This upright wall closes one end of a battery bay on an indoor carrier and holds up the bay's floor and covers.

Datum: the vehicle's centre line (x) and the ground (z).
- A main beam's outer side lies at x = 430, from z = 245 to 495. The bay's floor is at z = 245.
- The covers' inside runs up x = 1,247 to z = 667, then slopes to x = 949, z = 947, and on level to x = 850.
- A 60 x 60 angle runs through at the outer edge, z = 580 to 640.
- Hoses and leads need the space inboard of x = 840 above z = 660.
- The wall carries half of a 350 kg battery centred at x = 825.
- At one position a hand pump sits on four M6 screws, ±50 and ±35 mm about x = 900, z = 430. Its 500 mm lever takes 130 N.
- A hand must reach through near the slope.
- Yearly need: 48, preferably all alike.

The wall is a bracket first and a cover support second. Half the battery is 1.7 kN, 395 mm out from the beam: 680 N m. At the beam the plate is 230 mm high and 6 mm thick, so the stress is 680,000 / 52,900 = 13 MPa. Mild steel S235 is ample, and jolts don't change that.

Laser cutting gives the whole outline in one pass. The outer edge follows the covers' inside, with a 60 mm square notch for the angle. Inboard, the top edge falls from z = 640 to 475 at the beam, which leaves the hoses their way; the inner corner there has a 60 mm radius. A 130 x 50 mm hand hole lies parallel to the slope.

The pump's M6 threads go straight into the 6 mm plate, six pitches deep, enough for a hand lever. Every wall gets them, so there is one part to stock. Three 9 mm holes lie near the slope; nothing is fixed to them, so they can be left out.

The model, in CadQuery:

```python
"""Bay wall, drawn flat: x runs out from the vehicle's centre line, y up from the ground, and the plate's mid-plane is z = 0."""

from math import atan2, cos, degrees, sin
import cadquery as cq

HALF_W = 1250
KNEE_Z = 668
TOP_Z = 950
TOP_X, OPEN_X = 950, 850  # the shoulders end in a ledge; between the ledges the body is open
SLOPE = atan2(TOP_Z - KNEE_Z, HALF_W - TOP_X)
SKIN = 3
SKIN_X = HALF_W - SKIN
WALL = 6
BAY_WALL_HOLES = [(1154, 705), (1136, 681), (1026, 828)]
BEAM_X, BEAM_Z, BEAM = 355, 245, (150, 250, 8)
BEAM_TOP = BEAM_Z + BEAM[1]
BEAM_OUT = BEAM_X + BEAM[0] / 2
SILL, SILL_Z = (60, 6), 580
HAND_PUMP_AT = (900, 430)
HAND_PUMP_HOLES = [(x, y) for x in (-50, 50) for y in (-35, 35)]
CLEAR = {3: 3.4, 4: 4.5, 5: 5.5, 6: 6.6, 8: 9, 10: 11, 12: 13.5, 16: 17.5, 20: 22}


def shifted(points, x, y):
    return [(x + u, y + v) for u, v in points]


# where the inside of the sloping skin meets the inside of the side and of the roof
KNEE = (SKIN_X, KNEE_Z - SKIN * (1 - sin(SLOPE)) / cos(SLOPE))
EAVE = (HALF_W - (SKIN + (TOP_Z - SKIN - KNEE_Z) * cos(SLOPE)) / sin(SLOPE), TOP_Z - SKIN)
SILL_NOTCH = [(SKIN_X, SILL_Z), (SKIN_X - SILL[0], SILL_Z), (SKIN_X - SILL[0], SILL_Z + SILL[0]), (SKIN_X, SILL_Z + SILL[0])]


def make_bay_wall():
    opening_top, opening_foot = (OPEN_X, EAVE[1]), (OPEN_X, 640)
    outline = [
        (BEAM_OUT, BEAM_Z),
        (SKIN_X, BEAM_Z),
        *SILL_NOTCH,
        KNEE,
        EAVE,
        opening_top,
        opening_foot,
        (BEAM_OUT, BEAM_TOP - 20),
    ]
    part = cq.Workplane("XY", origin=(0, 0, -WALL / 2)).polyline(outline).close().extrude(WALL)
    for (x, y), radius in [(KNEE, 8), (EAVE, 8), (opening_top, 5), (opening_foot, 60)]:
        part = part.edges(cq.selectors.NearestToPointSelector((x, y, 0))).fillet(radius)

    return (
        part
        .pushPoints([(935, 850)]).slot2D(130, 50, -degrees(SLOPE)).cutBlind(WALL)  # hand hole
        .pushPoints(BAY_WALL_HOLES).circle(CLEAR[8] / 2).cutBlind(WALL)
        .pushPoints(shifted(HAND_PUMP_HOLES, *HAND_PUMP_AT)).circle(6 / 2).cutBlind(WALL)
    )


result = make_bay_wall()
```
